Each lunar lander has two propellant tanks, and this part closes both ends of each. Eight are needed a year.

Requirements, measured from the edge of the tank's barrel:
- The barrel is 1,360 mm outside with an 8 mm wall, of weldable, age-hardened aluminium. The joint is a weld.
- A port boss is welded in at the centre. Its spigot is 59.8 across, and its shoulder, a hexagon 80 across flats, bears on the outside.
- The boss's seat may lie at most 415 beyond the barrel's edge.
- Volume at least 0.33 m³.
- Working pressure 10 bar; the relief valve opens at 12.
- Liquid oxygen at 90 K, or liquid methane at 111 K.

A hemisphere would be 672 mm deep and break the 415 mm limit. A 2:1 ellipse is about half as deep. I follow it with twelve arcs, from a radius of 1,280 mm near the crown to 180 at the edge. The inside depth is 369 mm, with a straight 25 mm skirt that keeps the girth weld away from the bend. The volume is about 0.36 m³.

Eight a year suits spinning over one mandrel; press tools would never pay. The metal is 6061, to match the barrel. It is spun in the solution-treated T4 state, without an anneal, so that the finished tank needs only ageing to reach T6.

The wall is 8 mm like the barrel's, so the edges meet flush. At 12 bar the crown sees 1.2 × 1,280 / (2 × 8) = 96 MPa, below the 170 of an aged seam.

A flat 84 mm across seats the boss, and a 60 mm hole takes its spigot.

The model, in CadQuery:

```python
"""Tank dome."""

from math import cos, radians, sin
import cadquery as cq

TANK_R, TANK_T = 680, 8
DOME_ARCS = [(150, 2), (1280, 6), (1205, 10), (1100, 14), (965, 19), (810, 24), (665, 30), (520, 37), (400, 45), (310, 54), (245, 64), (205, 76), (180, 90)]  # close to a 2:1 ellipse
DOME_SKIRT = 25
BOSS_SPIGOT = 60


def meridian(flat, course, wall=0, steps=1):
    """The line of a spun shell from the edge of its flat, wall outside the mandrel. course: (radius, slope reached) or (length, None)."""
    r, z, slope, line = flat, 0, 0, [(flat, -wall)]
    for size, reached in course:
        if reached is None:
            r, z = r + size * cos(slope), z + size * sin(slope)
            line.append((r + wall * sin(slope), z - wall * cos(slope)))
            continue
        cr, cz, turn = r - size * sin(slope), z + size * cos(slope), radians(reached) - slope
        line += [(cr + (size + wall) * sin(slope + turn * k / steps), cz - (size + wall) * cos(slope + turn * k / steps)) for k in range(1, steps + 1)]
        slope += turn
        r, z = cr + size * sin(slope), cz - size * cos(slope)
    return line


DOME_COURSE = [*DOME_ARCS, (DOME_SKIRT, None)]
DOME_FLAT = TANK_R - TANK_T - meridian(0, DOME_COURSE)[-1][0]


def make_tank_dome():
    """A shell that opens toward +z, with the inside of its flat at z = 0."""
    # each arc gives its middle and its end; the skirt gives the last point
    inside = meridian(DOME_FLAT, DOME_COURSE, steps=2)
    outside = meridian(DOME_FLAT, DOME_COURSE, TANK_T, steps=2)

    section = cq.Workplane("XZ").moveTo(BOSS_SPIGOT / 2, 0).lineTo(*inside[0])
    for middle, end in zip(inside[1:-1:2], inside[2:-1:2]):
        section = section.threePointArc(middle, end)
    section = section.lineTo(*inside[-1]).lineTo(*outside[-1]).lineTo(*outside[-2])
    for middle, end in zip(outside[-3::-2], outside[-4::-2]):
        section = section.threePointArc(middle, end)
    section = section.lineTo(BOSS_SPIGOT / 2, -TANK_T).close()

    return section.revolve(360, (0, 0, 0), (0, 1, 0))


result = make_tank_dome()
```
